- Closes the bottom of the box under a camera quadcopter and ties the inner ends of its four legs together there.
- Datum: the box's centre, with the legs at 0°, 90°, 180° and 270°.
- Four walls, 0.6 mm thick and 131 mm long, stand on it at 45° to the legs, their mid-planes 89.5 mm out. Each has three downward tabs 20 mm wide, at −47, 0 and +47 mm along it.
- At each leg a cleat, 6 mm deep radially and 27.4 mm wide, stands on it 109 mm out, with two M3 threads facing down, 4 mm either side of the leg's centreline.
- A gimbal 160 mm across hangs through the middle and needs 5 mm clear all round.
- In a hard landing each leg pulls it outward with 1.9 kN.
- Used outdoors over grass and gravel; 50 a year.

The part is a tension ring with a large hole, so I cut it flat by laser from 1.2 mm 7075-T6 and anodise it.

The outline is an octagon, 186 mm across the wall sides and 230 mm across the leg sides. The opening is 172 mm across the wall sides, which leaves the gimbal 6 mm. Toward the legs it is 192 mm across, leaving a 19 mm band for the 3.2 mm cleat holes. Its corners have a 20 mm radius.

Slots of 1.2 × 20.2 mm give each wall a 0.3 mm glue gap on both faces.

The wall sides are the weak section: 7 mm wide, less the slot, is 5.8 × 1.2 = 7 mm². Each carries 1.9 kN/√2 = 1.35 kN, or 193 MPa. Bending adds to that, to an estimated local peak of 410 MPa. 7075 yields at about 500 and 6061 at 275, so the stronger alloy is needed. The peak is still to be tested.

The model, in build123d:

```python
"""Floor ring."""

import math
from build123d import *

SHEET = 1.2
M3_CLEAR = 3.2
CORNER_R, WINDOW_R = 2.5, 5
DECK_AF, DECK_CORNER = 186, 115
WALL_AT = 89.5
WALL_TAB = 20
WALL_TABS = (-47, 0, 47)  # near each wall's ends, by the legs, and at its middle, where a landing's load goes in and out
TAB_PLAY = 0.2
CLEAT_R = 109
CLEAT_SCREW = 4
FLOOR_OPENING = (172, 192, 192)


def turned(point, angle):
    c, s = math.cos(math.radians(angle)), math.sin(math.radians(angle))
    return point[0] * c - point[1] * s, point[0] * s + point[1] * c


def on_legs(*points):
    return [turned(p, 90 * k) for k in range(4) for p in points]


CLEAT_SCREWS = on_legs((CLEAT_R, CLEAT_SCREW), (CLEAT_R, -CLEAT_SCREW))


def slotted_octagon(across, length, width):
    """The ring's outline, with the opening for the gimbal, the cleats' holes and the slots for the walls' tabs."""
    with BuildSketch() as plate:
        Rectangle(DECK_AF, DECK_AF, rotation=45)
        Rectangle(2 * DECK_CORNER, 2 * DECK_CORNER, mode=Mode.INTERSECT)
        fillet(plate.vertices(), CORNER_R)
        with BuildSketch(mode=Mode.SUBTRACT) as opening:
            Rectangle(across, across, rotation=45)
            Rectangle(length, width, mode=Mode.INTERSECT)
            fillet(opening.vertices(), 4 * WINDOW_R)
        with PolarLocations(WALL_AT, 4, 45):
            with Locations(*[(0, y) for y in WALL_TABS]):
                Rectangle(SHEET, WALL_TAB + TAB_PLAY, mode=Mode.SUBTRACT)
        with Locations(*CLEAT_SCREWS):
            Circle(M3_CLEAR / 2, mode=Mode.SUBTRACT)
    return plate.sketch


blank = slotted_octagon(*FLOOR_OPENING)
with BuildPart() as floor:
    extrude(blank, amount=SHEET)

result = floor.part
```
